Halfway up an insulated organ box, something must hold the organ's bag and two cold packs in place. The part stays inside the box's liner.

- Datum: the box's centre line; the part's underside lies 180 mm above the ground.
- Liner: square with round corners of 24 mm. It measures 265 mm inside at that height, and widens by 0.9 mm for every 10 mm upward.
- Cold packs: 130 mm along x and 18 mm along y, upright, centred at y = ±92. They are lifted out upward.
- Bag: up to 210 x 120 mm in plan and 6 kg. It must not touch the liner or the packs, even if the box is tipped on its side.
- 4 °C, damp, wiped clean after every flight.
- 12 a year.

The collar has to cushion the bag and still keep three things apart. A flat sheet of closed-cell foam does it at its own height. It doesn't soak up water, and its outline is simply cut.

The sheet is 20 mm thick and 266 mm square, which is the liner's width at the sheet's mid-height. The liner tapers, so the lower edge is squeezed by about half a millimetre a side and the bond closes there.

The window is 236 x 140 mm with 20 mm corners, which leaves 3 mm on each side of a stiff case round the bag. If the box tips over, bag and case press with 63 N. On the straight 94 x 20 mm of the case's short side this makes 34 kPa, even if one collar takes it all, a light load for such foam. The two slots have the packs' own size, so they hold them upright by a snug fit. Between slot and window 13 mm of foam remain, and these keep the case off the cold surface at the collar's own height.

Without the case, the bag would be held at that height only. The packs are 220 mm tall and the collar only 20 mm, so in a tipped box a soft bag of 6 kg would sag past the collar's edges and touch the packs, 13 mm away, or the liner, less than 15 mm away below the collar. So a stiff case is asked of the box's designer. It is bent and glued from 2 mm PETG sheet, measures 230 x 134 x 195 mm outside with 20 mm corners, and weighs 0.41 kg. It leaves at least 5 mm on each side of the largest bag and ends just under the lid's soft pad, so its walls part the bag from packs and liner all the way up.

One collar would let the case swing its foot against the packs, so a second collar for the foot is asked of the same designer. That one has the same window, slots and thickness, is 256 mm square, and its underside lies 69 mm above the ground.

Case and second collar are pieces of their own. The model below is this collar only, with its window cut to suit the case. Alone it misses the need for a tipped box, so no organ may fly until both other pieces are in the box.

The part in build123d (millimetres):

```python
"""Collar, drawn with its underside at z = 0. Holds the cold packs and the case of the organ's bag off the walls."""

import math
from build123d import *

BOX_Z = 6
BOX_HALF = 168
BOX_DRAFT = 2.6
BOX_CORNER = 20
SKIN = 1.6
FOAM_T = 40
LINER_PLAY = 0.8  # the liner is bonded at rim and floor, and its walls stand clear of the faced panels
LINER_T = 1
LINER_CORNER = 25
COLD_PACK, COLD_Y, CRADLE = (130, 18, 220), 92, (222, 20)
COLLAR_Z = 180
COLLAR_WINDOW = (236, 140)  # 3 mm of play round the bag's case
X, Y, Z = (1, 0, 0), (0, 1, 0), (0, 0, 1)
CUT = Mode.SUBTRACT


def tan(angle):
    return math.tan(math.radians(angle))


def both(half):
    return -half, half


def block(xs, ys, zs, mode=Mode.ADD, r=0, about=Axis.Z):
    """A block between limits, with the edges along one axis rounded."""
    (x0, x1), (y0, y1), (z0, z1) = sorted(xs), sorted(ys), sorted(zs)
    solid = Solid.make_box(x1 - x0, y1 - y0, z1 - z0, Plane((x0, y0, z0)))
    add(solid.fillet(r, solid.edges().filter_by(about)) if r else solid, mode=mode)


def prism(face, limits, way=Z, mode=Mode.ADD):
    """Extrudes a face drawn in (y, z), (x, z) or (x, y) between two limits along X, Y or Z."""
    plane = {X: Plane.YZ.offset(limits[0]), Y: Plane.XZ.offset(-limits[0]), Z: Plane.XY.offset(limits[0])}[way]
    extrude(plane * face, amount=limits[1] - limits[0], dir=way, mode=mode)


def square(half, corner):
    with BuildSketch() as sketch:
        RectangleRounded(2 * half, 2 * half, corner)
    return sketch.face()


def wall_at(z):
    return BOX_HALF + (z - BOX_Z) * tan(BOX_DRAFT)


LINER_IN = SKIN + FOAM_T + LINER_PLAY


def flat(half, corner, thickness, window=None):
    with BuildPart() as sheet:
        prism(square(half, corner), (0, thickness))
        if window:
            prism(square(*window), (0, thickness), mode=CUT)
    return sheet.part


def cold_pack_slots():
    for y in both(COLD_Y):
        block(both(COLD_PACK[0] / 2), (y - COLD_PACK[1] / 2, y + COLD_PACK[1] / 2), (0, CRADLE[1]), CUT, 5)


with BuildPart() as collar:
    add(flat(round(wall_at(COLLAR_Z + CRADLE[1] / 2) - LINER_IN - LINER_T), LINER_CORNER - LINER_T, CRADLE[1]))
    block(*(both(size / 2) for size in COLLAR_WINDOW), (0, CRADLE[1]), CUT, BOX_CORNER)
    cold_pack_slots()

result = collar.part
```
